Under a block in a pipetting head hang six plastic barrels in a row, 6.75 mm apart, and one removable piece must hold them all up against the block so that the user can change them from below. Each barrel has a 5.55 mm head that ends level with the block's underside, a 4.48 mm shank below it, and a 4.5 mm rubber ring near its lower end that must pass through unharmed. From the middle of the row, the block offers M3 threads at 23.5 mm to either side on the row's line, and two 4 mm rods end at its underside 9 mm behind the row and 17 to either side, which should be backed too. There is room 6 mm ahead, 14.1 behind, 30 to each side and 5 mm down, where a moving comb passes; the barrels pull down with 36 N in all, wet cleaning is normal, and 25 are needed a year.

A flat plate on two screws is the simplest thing a user can take off, and one that is wiped wet and often handled should be stainless. I laser-cut it from 3.04 mm 304, which leaves 2 mm to the comb.

The six holes are drilled to 4.8 mm. That clears the rubber rings by 0.15 mm all round and still catches each 5.55 mm head by nearly 0.4 mm. The webs between them are 1.95 mm wide.

As a worst case, all 36 N at mid-span between screws 47 mm apart gives 36 x 47 / 4 = 423 N mm. Through a hole the section is 14.55 x 3.04 mm, so the stress is 19 MPa.

The plate measures 19.35 x 56.4 mm. It reaches far enough back to cover the rods' ends, and stops 0.3 mm short of the limit there. The screws are countersunk, so nothing hangs into the comb's way.

The part in FreeCAD (millimetres):

```python
"""Seal plate. Holds the barrels up by their heads, and backs the guide rods.

The origin is under the middle of the row, on the plate's lower face; x runs to the rear, and z up to the block's underside at T3.
"""

import FreeCAD as App
import Part
from FreeCAD import Vector

T3 = 3.04
T6 = 6.35
CLEAR = {2: 2.4, 2.5: 2.9, 3: 3.4, 4: 4.5, 6: 6.6}
SINK = 2.24  # ISO 10642 head, in diameters
UP = Vector(0, 0, 1)
DOWN = Vector(0, 0, -1)
SIDES = (-1, 1)  # right, left
SADDLE_H = 43.5
WEB_X = 224
CHANNELS = 6
WELL_PITCH = 6.75
TIP_YS = [(k - (CHANNELS - 1) / 2) * WELL_PITCH for k in range(CHANNELS)]
TIP_X = 160
SLIDE_BACK = WEB_X - SADDLE_H
SLIDE_FACE, GROOVE = SLIDE_BACK - T6, 1
REACH = SLIDE_FACE + GROOVE - TIP_X  # from the barrels' row to the floor of grooves in the upright plate behind it, whose face is GROOVE nearer
BLOCK_HALF = 28.2
BLOCK_FRONT = -5.5
SEAL_SCREWS, SEAL_HOLE = [(0, side * 23.5) for side in SIDES], 4.8


def bore(shape, points, out, d, depth, lead=0):
    """Holes into a face at each point, with out pointing out of that face."""
    tools = []
    for point in points:
        tools.append(Part.makeCylinder(d / 2, depth, point, -out))
        if lead:
            tools.append(Part.makeCone(d / 2 + lead, d / 2, lead, point, -out))
    return shape.cut(tools)


def countersunk(shape, points, out, m, depth):
    return bore(shape, points, out, CLEAR[m], depth, lead=(SINK * m - CLEAR[m]) / 2)


def panel(x0, x1, y0, y1, thickness, r):
    """A plate on z = 0 with rounded corners."""
    box = Part.makeBox(x1 - x0, y1 - y0, thickness, Vector(x0, y0, 0))
    corners = [e for e in box.Edges if e.BoundBox.ZLength > thickness / 2]
    return box.makeFillet(r, corners)


def at_z(points, z):
    return [Vector(x, y, z) for x, y in points]


plate = panel(BLOCK_FRONT, REACH - GROOVE - 0.3, -BLOCK_HALF, BLOCK_HALF, T3, 1)
plate = bore(plate, [Vector(0, y, T3) for y in TIP_YS], UP, SEAL_HOLE, T3)
plate = countersunk(plate, at_z(SEAL_SCREWS, 0), DOWN, 3, T3)

result = plate.removeSplitter()
Part.show(result)
```
